- Holds the idler pulley of a toothed-belt drive inside a vacuum load lock and lets a fitter tension the belt. Origin: idler's axis in its nominal place, on the lock's flat floor.
- The belt runs away toward −y. Its lower edge is 11 mm above the floor.
- Idler: a bought stud with a 5.5 mm long M5 thread, screwed in from above.
- Floor: two M5 threads at y = −26 and −46.
- The room's end wall is at y = +12.
- Adjustment: 2 mm either way from nominal.
- Load: the drive motor stalls at 0.45 N m on a pulley of 8 mm pitch radius.
- No trapped air and no coating that gives off gas.
- One per machine, 30 machines a year.

A plate that slides on the floor and is clamped by two screws is enough, because the belt is set at assembly and then left alone. At stall the belt's tight side pulls with at least 0.45 / 0.008 = 56 N. Both strands at the idler can belong to that side, so it sees 112 N or more. Friction under two M5 screws holds that easily.

The slots are 5.5 mm wide with 4 mm between their end centres, which gives the 2 mm each way. They lie in line with the belt, so the plate is only 18 mm wide.

At 6 mm thick the plate takes the stud's whole thread, and the stud ends 0.5 mm above the floor, so it cannot scrape or jack the plate up. Another 5 mm remains below the belt. The plate reaches 8 mm past the axis and still has 2 mm to the wall at full stretch.

It is milled from 316L flat bar, which can stay bare in vacuum. The slots trap no air, but a plain through thread would: the stud shuts it from above and the floor from below, with a pocket 0.5 mm high between them. So a groove 1 mm wide and 0.5 mm deep runs along the underside, from the thread straight out to a long edge.

CAD program (OpenSCAD, mm):

```openscad
// Tensioner. The origin is under the idler's axis.

$fn = 96;

CLEAR = 5.5;  // M5
TENSIONER = [18, 66, 6];  // the idler's plate slides in slots
TENSIONER_SCREWS = [-26, -46];
TENSION_TRAVEL = 4;
VENT_GROOVE = [1, 0.5];  // width and depth

eps = 0.01;

w = TENSIONER[0];
l = TENSIONER[1];
t = TENSIONER[2];

module rounded_rectangle(w, l, r) {
    offset(r) square([w - 2 * r, l - 2 * r], center = true);
}

// A slot along y; its travel is from centre to centre.
module slot(travel, d) {
    hull()
        for (y = [-travel / 2, travel / 2])
            translate([0, y]) circle(d = d);
}

// A hole that goes in against z; a tapped hole has its thread's major diameter.
module drill(d, depth) {
    translate([0, 0, -depth - eps]) cylinder(d = d, h = depth + 2 * eps);
}

difference() {
    linear_extrude(t)
        difference() {
            translate([0, 8 - l / 2]) rounded_rectangle(w, l, 4);
            for (y = TENSIONER_SCREWS)
                translate([0, y]) slot(TENSION_TRAVEL, CLEAR);
        }
    translate([0, 0, t]) drill(5, t);
    // Lets the air out from under the stud, to the edge at +x.
    translate([0, -VENT_GROOVE[0] / 2, -eps]) cube([w / 2 + eps, VENT_GROOVE[0], VENT_GROOVE[1] + eps]);
}
```
